- 100 a year, for the left leg of an indoor teaching robot; it joins knee to ankle.
- Datum: the knee axis at the inner face of this link's upper plate; x outward, y back, z up, in mm.
- Knee: a two-armed horn fills x = −0.9 to 2.8, arms vertical, 17.2 over the tips. Two screws, 6 from the axis, reach 3.5 beyond it. The centre screw is driven from outside.
- The knee servo stays with the thigh while this link bends 0 to 80° backward. Around the axis its lower end sweeps radius 8.6 inboard of x = −1.4, and 12.5 inboard of x = −9.7. The lower end of the thigh's frame, which holds it, sweeps radius 19.5 inboard of x = −12.2.
- Ankle servo: axis at y = 0, z = −55.9, shaft inward, ears seated at x = 0. Case 22.8 × 12.2, 15.9 deep, shaft 6.1 from its lower end. Two 2 × 7 screws, 28.2 apart and centred on the case's length, go through the ears and 4.5 into this link.
- One flat lead climbs the back.
- Loads: 5.5 N along the leg, 0.21 N m at either axis.

Two servos only 56 mm apart leave little room for structure. I print the shin in PLA from filament, on its side, with the layers along the leg. It has no hollow of its own; three walls make the narrow front rail solid.

An outer plate, 20.8 mm wide and 7.5 mm at its thickest, runs the whole length. The horn pocket goes 2.8 mm into it, so about 4.5 mm remains for screws that need 3.5.

A short oval barrel thickens the middle. Its rounded top is cut back 0.4 mm clear of the knee servo's case. The servo's ear passes more than 1 mm away and the corner of the thigh's frame about 0.5 mm, so the knee can bend fully.

The ankle servo's window is 12.7 mm wide. It leaves a front rail of only about 2 mm, the weakest section. The rear rail is about 6 mm, with a rib 2.5 mm high on its inner face. A tunnel in the barrel takes the lead's cable tie.

The part in build123d (millimetres):

```python
"""Left shin."""

import math
from functools import cache
from build123d import *

CASE_L, CASE_W = 22.8, 12.2
CASE_UP, CASE_DOWN = 6.8, 15.9  # case above and below the ears' underside
CASE_SHORT = 6.1  # shaft from the nearer end of the case
CASE_MID = CASE_SHORT - CASE_L / 2
EARS_L = 32.3
EAR_T = 2.5
BOSS_H = 4
SPLINE_H = 3
SPLINE_TOP = CASE_UP + BOSS_H + SPLINE_H
WIRE_D = 1.1
HORN_HUB_D = 7.2
HORN_CAP = 1.2
HORN_ROOT_W = 6.9
HORN_TIP_W = 4
HORN_LONG = 16
HORN_CLIP = 8.6
HORN_TOP = SPLINE_TOP + HORN_CAP
HORN_SCREW_R = 6  # the holes in a horn's arms that are opened to a pilot's size
HORN_HOLES = (-HORN_SCREW_R, HORN_SCREW_R)
HORN_PILOT_D = 1.3
HORN_PILOT_L = 4
PILOT_D = 1.6
PILOT_L = 5.1
PILOT_POINT = 0.5
HEAD_BORE_D = 4.6
TIE_BEND = 0.5
TIE_SLOT_W = 3.5
TIE_SLOT_T = 2
LEAD_LOOP = (6, 3.6)
PLAY = 0.25  # each side of a servo case
END_PLAY, PILOT_PITCH = 0.9, 28.2  # the screws stand at the outer ends of the ears' holes
PILOTS = (CASE_MID - PILOT_PITCH / 2, CASE_MID + PILOT_PITCH / 2)
LEAD_NOTCH_W, LEAD_NOTCH_IN, LEAD_LAND, LEAD_ROOM = 4.4, 0.3, 5.8, 3.6
LEAD_IN = 0.4
LINK_GAP = 0.4  # between the gear cover and the driven link
LINK_FACE = CASE_UP + BOSS_H + LINK_GAP  # the driven link's face, from the ears; this link's is KNEE_SINK further from the knee servo's
POCKET_DEPTH = HORN_TOP - LINK_FACE
HORN_CLEAR = 0.25
SLOT_W, NOTCH_DEPTH = HORN_TIP_W + 2 * HORN_CLEAR, 2.3  # the notches in the links' edges
SLOT_L = HORN_CLIP + 0.4  # a horn slot that ends blind
WINDOW_L, WINDOW_W, WINDOW_DEPTH = CASE_L + 2 * END_PLAY, CASE_W + 2 * PLAY, CASE_DOWN + 0.3
THROUGH = 60  # a cut that runs right out of its piece
SHIN_L = 55.9
KNEE_SINK = 1
BAND_H, BAND_DEPTH, BULLET_STEP = 0.8, 0.7, 0.2
SHIN_SEAM_Y = -1.7
SHIN_AT, SHIN_RX, SHIN_RY, SHIN_TOP, SHIN_PLATE_D = (-2.9, 2), 10.4, 11.5, 13.7, 20.8
SHIN_TIP, SHIN_BAND, SHIN_BARREL, SHIN_LOW = -8.4, -23.4, -33.3, 13.6
SHIN_RIB_Y, SHIN_RIB_LOW, SHIN_TIE_Z = (6.9, 9.1), -66, -28.5
SHIN_NOTCH_Y, SHIN_RAIL_T = -7.2, 3.6  # where the notch and the window would leave feather edges
LOW, HIGH = (Align.CENTER, Align.CENTER, Align.MIN), (Align.CENTER, Align.CENTER, Align.MAX)
X, Y, Z = Vector(1, 0, 0), Vector(0, 1, 0), Vector(0, 0, 1)


def facing(at, shaft, lead):
    """The place of a servo or of a horn pocket: its z along the shaft, its x toward the case's short end."""
    return Plane(origin=at, x_dir=lead, z_dir=shaft).location


def block(x, y, z, mode=Mode.ADD):
    """A box between two values on each axis."""
    with Locations((sum(x) / 2, sum(y) / 2, sum(z) / 2)):
        Box(abs(x[1] - x[0]), abs(y[1] - y[0]), abs(z[1] - z[0]), mode=mode)


def both(half):
    return (-half, half)


@cache
def servo_seat(depth=WINDOW_DEPTH):
    """The window for a micro servo's case, with its lead-in, the notch that its lead passes through, and the two pilot holes."""
    with BuildPart() as seat:
        with BuildSketch():
            with Locations((CASE_MID, 0)):
                Rectangle(WINDOW_L, WINDOW_W)
        extrude(amount=-depth)
        with BuildSketch():
            with Locations((CASE_MID, 0)):
                Rectangle(WINDOW_L, WINDOW_W + 2 * LEAD_IN)
        with BuildSketch(Plane.XY.offset(-LEAD_IN)):
            with Locations((CASE_MID, 0)):
                Rectangle(WINDOW_L, WINDOW_W)
        loft(ruled=True)
        land = CASE_SHORT + END_PLAY
        with BuildSketch(Plane.XZ):
            Polygon((0, 0), (land + LEAD_NOTCH_IN, 0), (land, -LEAD_NOTCH_IN), (land, -LEAD_LAND), (CASE_SHORT + LEAD_ROOM, -LEAD_LAND),
                    (CASE_SHORT + LEAD_ROOM, -depth), (0, -depth), align=None)
        extrude(amount=LEAD_NOTCH_W / 2, both=True)
        with Locations(*[(x, 0, 0) for x in PILOTS]):
            Cylinder(PILOT_D / 2, PILOT_L - PILOT_POINT, align=HIGH)
            with Locations((0, 0, PILOT_POINT - PILOT_L)):
                Cone(PILOT_D / 2 - PILOT_POINT, PILOT_D / 2, PILOT_POINT, align=HIGH)
    return seat.part


def long_arms(back, ahead, clear=0):
    """The corners of a horn's tapered arms, from so far behind its axis to so far ahead."""
    half = lambda r: (HORN_ROOT_W - (HORN_ROOT_W - HORN_TIP_W) * abs(r) / (HORN_LONG - HORN_TIP_W / 2)) / 2 + clear
    flank = [(r, -half(r)) for r in sorted({-back, 0, ahead})]
    return flank + [(r, -y) for r, y in reversed(flank)]


@cache
def horn_pocket(back, ahead, across, bore=THROUGH):
    """The pocket of a clipped horn, with a slot along its long arms and one across if it has short arms, the pilots of its two screws,
    and the way to the centre screw, whose head bears on the horn."""
    hub = HORN_HUB_D / 2 + HORN_CLEAR
    with BuildPart() as pocket:
        with BuildSketch():
            Polygon(*long_arms(SLOT_L, SLOT_L, HORN_CLEAR), align=None)
            Circle(hub)
            with Locations(((ahead - back) / 2, 0)):
                Rectangle(back + ahead, SLOT_W)
            if across:
                Rectangle(SLOT_W, 2 * across)
        extrude(amount=POCKET_DEPTH)
        Cone(hub + LEAD_IN, hub, LEAD_IN, align=LOW)
        Cylinder(HEAD_BORE_D / 2, POCKET_DEPTH + bore, align=LOW)
        with Locations(*[(r, 0, POCKET_DEPTH) for r in HORN_HOLES]):
            Cylinder(HORN_PILOT_D / 2, HORN_PILOT_L - PILOT_POINT, align=LOW)
            with Locations((0, 0, HORN_PILOT_L - PILOT_POINT)):
                Cone(HORN_PILOT_D / 2, HORN_PILOT_D / 2 - PILOT_POINT, PILOT_POINT, align=LOW)
    return pocket.part


@cache
def band(loop, thick, wide):
    """A band round a tie's loop: what it holds runs along z, and its head would be on +x."""
    deep, across = loop
    with BuildPart() as ring:
        with BuildSketch():
            with Locations((-deep / 2, 0)):
                RectangleRounded(deep + 2 * thick, across + 2 * thick, TIE_BEND + thick)
                RectangleRounded(deep, across, TIE_BEND, mode=Mode.SUBTRACT)
        extrude(amount=wide / 2, both=True)
    return ring.part


def tie_way(loop):
    """The curved tunnel that leads a cable tie under a bar of its piece."""
    return band(loop, TIE_SLOT_T, TIE_SLOT_W)


@cache
def bullet(rx, ry, height):
    """A paraboloid that stands on an ellipse."""
    with BuildPart() as dome:
        with BuildSketch(Plane.XZ):
            with BuildLine():
                Bezier((rx, 0), (rx / 2, height), (0, height))
                Polyline((0, height), (0, 0), (rx, 0))
            make_face()
        revolve(axis=Axis.Z, revolution_arc=360)
        if ry != rx:
            scale(by=(1, ry / rx, 1))
    return dome.part


@cache
def barrel(rx, ry, height, rise, seam=BAND_H):
    """The round middle of a limb, standing on z = 0: a barrel, a seam, and a bullet that rises above them."""
    with BuildPart() as body:
        with BuildSketch():
            Ellipse(rx, ry)
        extrude(amount=height - seam)
        with BuildSketch():
            Ellipse(rx - BAND_DEPTH, ry - BAND_DEPTH)
        extrude(amount=height)
        with Locations((0, 0, height)):
            add(bullet(rx - BULLET_STEP, ry - BULLET_STEP, rise))
    return body.part


def front_seam(at, rx, ry, top, height, to):
    """A barrel's seam, carried round its front as far as y = to."""
    with BuildPart() as seam:
        with BuildSketch(Plane(origin=(*at, top))):
            Rectangle(THROUGH, THROUGH)
            Ellipse(rx - BAND_DEPTH, ry - BAND_DEPTH, mode=Mode.SUBTRACT)
            with Locations((0, to - at[1])):
                Rectangle(THROUGH, THROUGH, align=(Align.CENTER, Align.MIN), mode=Mode.SUBTRACT)
        extrude(amount=-height)
    return seam.part


ANKLE_SEAT = facing((0, 0, -SHIN_L), -X, -Z)
SHIN_TIE = facing((SHIN_AT[0], SHIN_AT[1] + SHIN_RY + WIRE_D, SHIN_TIE_Z), Z, Y)


@cache
def make_left_shin():
    x, y = SHIN_AT
    ear_r = math.hypot(CASE_MID + EARS_L / 2, CASE_W / 2)
    with BuildPart() as shin:
        with Locations((x, y, SHIN_BARREL)):
            add(barrel(SHIN_RX, SHIN_RY, SHIN_BAND - SHIN_BARREL, SHIN_TIP - SHIN_BAND))
        # the bullet is relieved for the knee servo's case; the wider cut, for the ear's sweep, meets no material here
        for radius, height in ((CASE_SHORT * math.sqrt(2), CASE_UP + BOSS_H), (ear_r, EAR_T)):
            with Locations(facing((height + LINK_GAP - LINK_FACE - KNEE_SINK, 0, 0), -X, -Z)):
                Cylinder(radius + LINK_GAP, THROUGH, align=LOW, mode=Mode.SUBTRACT)
        with BuildSketch(Plane.XY.offset(SHIN_TOP)):
            with Locations(SHIN_AT):
                Ellipse(SHIN_RX, SHIN_RY)
            with Locations((0, y)):
                Rectangle(THROUGH, SHIN_PLATE_D, align=(Align.MIN, Align.CENTER), mode=Mode.INTERSECT)
        extrude(amount=-SHIN_TOP - SHIN_L - SHIN_LOW)
        add(front_seam(SHIN_AT, SHIN_RX, SHIN_RY, SHIN_BAND, BAND_H, SHIN_SEAM_Y), mode=Mode.SUBTRACT)
        # a rib behind the ankle servo stiffens the rear rail beside its window
        block((-EAR_T, 0), SHIN_RIB_Y, (SHIN_RIB_LOW, SHIN_BARREL))
        # a two-armed horn leaves the plate its whole thickness behind the hub
        with Locations(facing((-KNEE_SINK, 0, 0), X, -Z)):
            add(horn_pocket(THROUGH, SLOT_L, 0), mode=Mode.SUBTRACT)
        block((0, NOTCH_DEPTH), (-THROUGH, 0), both(SLOT_W / 2), Mode.SUBTRACT)
        with Locations(ANKLE_SEAT):
            add(servo_seat(), mode=Mode.SUBTRACT)
        # feather edges are blunted
        block((0, THROUGH), (-THROUGH, SHIN_NOTCH_Y), both(SLOT_W / 2), Mode.SUBTRACT)
        block((SHIN_RAIL_T, THROUGH), (-SHIN_RY, 0), [-SHIN_L - CASE_MID + z for z in both(WINDOW_L / 2)], Mode.SUBTRACT)
        with Locations(SHIN_TIE):
            add(tie_way(LEAD_LOOP), mode=Mode.SUBTRACT)
    return shin.part


result = make_left_shin()
```
